A robot arm's connection box is closed by a flat steel lid. This part keeps water out between the two.

- The box rim has a groove 8 mm wide and 4 mm deep. Measured from the front outer wall of the groove and the box's centreline, the outer wall follows 20 mm radii centred at 20 and 184 mm back, 218 mm to each side, and at 206 mm back, 196 mm to each side, joined by straight lines.
- The lid is 5 mm thick and lies metal to metal on the rim. Its four screws stand outside the groove. Between them it may lift 0.6 mm.
- IP67, with the water outside; 5 to 50 °C.
- The lid comes off for service and must close by hand tools.
- 1,500 a year.

The lid bows between only four screws, so the seal needs a lot of travel at little force. Closed-cell EPDM foam gives that; solid rubber would push the lid up further.

The section is 6 × 6 mm. In the 4 mm groove it is squeezed by 2 / 6 = 33%. Where the lid lifts 0.6 mm, 1.4 / 6 = 23% remains.

The ring lies against the groove's inner wall, which backs it when water presses from outside. That leaves 2 mm free on the outer side for the foam to spread.

It is die cut in one piece from 6 mm sheet, so there is no joint to leak. The outline follows the groove, with its two rear corners cut off.

The model, in build123d:

```python
"""Lid gasket. x runs back, y across from the box's centreline and z up: the groove's front outer wall lies at x = 386, the rim at z = 191.

The ring is drawn as cut, not squeezed, and centred on half the groove's depth, so it reaches 1 mm into the groove's floor and 1 mm over the rim.
"""

import math
from typing import NamedTuple
from build123d import *

FOAM_CORD, FOAM_GROOVE = 6, (8, 4)


def polar(radius, angle, centre=(0, 0)):
    return centre[0] + radius * math.cos(math.radians(angle)), centre[1] + radius * math.sin(math.radians(angle))


def both(spots):
    """The spots and their mirror images, in order round the outline."""
    return [*spots, *[(s[0], -s[1], *s[2:]) for s in reversed(spots)]]


def drawn_in(outline, inset):
    return [(a, b, radius - inset) for a, b, radius in outline]


def point(axis, level, spot=(0, 0)):
    a, b = spot[:2]
    return Vector({"X": (level, a, b), "Y": (a, level, b), "Z": (a, b, level)}[axis[-1]])


def sign(way):
    return -1 if way[0] == "-" else 1


class Groove(NamedTuple):
    """A milled groove for a seal, along the inside of the outline."""
    way: str
    level: float
    outline: list
    wide: float
    depth: float
    cutter: float = 6


BOX_TOP = 191
LID_GROOVE = Groove("+Z", BOX_TOP, both([(406, 218, 20), (570, 218, 20), (592, 196, 20)]), *FOAM_GROOVE)


def sheet_plane(axis, level=0):
    return {"X": Plane.YZ.offset(level), "Y": Plane.XZ.offset(-level), "Z": Plane.XY.offset(level)}[axis[-1]]


def wraps(outline):
    """For each circle of an outline: centre, radius, the angle at which the band meets it and the angle that it wraps."""
    if len(outline) == 1:
        return [(outline[0][:2], outline[0][2], 0, 360)]
    pairs = list(zip(outline, [*outline[1:], outline[0]]))
    if sum(p[0] * q[1] - p[1] * q[0] for p, q in pairs) < -1e-6:
        return wraps(outline[::-1])
    leaves = [math.degrees(math.atan2(q[1] - p[1], q[0] - p[0]) - math.acos((p[2] - q[2]) / math.dist(p[:2], q[:2]))) for p, q in pairs]
    return [(c[:2], c[2], leaves[k - 1], (leaves[k] - leaves[k - 1]) % 360 - 360 * (c[2] < 0)) for k, c in enumerate(outline)]


def band(outline, inset=0):
    """The face inside an outline."""
    if len(outline) == 1:
        return Face(Wire.make_circle(outline[0][2] - inset, Plane((*outline[0][:2], 0))))
    arcs = [[polar(r - inset, start + sweep * t, centre) for t in (0, 0.5, 1)] for centre, r, start, sweep in wraps(outline)]
    return Face(Wire([e for k, arc in enumerate(arcs) for e in (Edge.make_line(arcs[k - 1][2], arc[0]), Edge.make_three_point_arc(*arc))]))


def flat_piece(way, level, thick, outline, openings=(), screws=()):
    """A plate or gasket whose outer face lies at level."""
    with BuildPart() as plate:
        with BuildSketch(sheet_plane(way, level)):
            add(band(outline))
            for opening in openings:
                add(band(opening), mode=Mode.SUBTRACT)
            for bolting in screws:
                with Locations(*bolting.spots):
                    Circle(bolting.hole / 2, mode=Mode.SUBTRACT)
        extrude(amount=thick, dir=point(way, -sign(way)))
    return plate.part


groove = LID_GROOVE

top = groove.level + sign(groove.way) * (FOAM_CORD - groove.depth) / 2

result = flat_piece(groove.way, top, FOAM_CORD, drawn_in(groove.outline, groove.wide - FOAM_CORD), [drawn_in(groove.outline, groove.wide)])
```
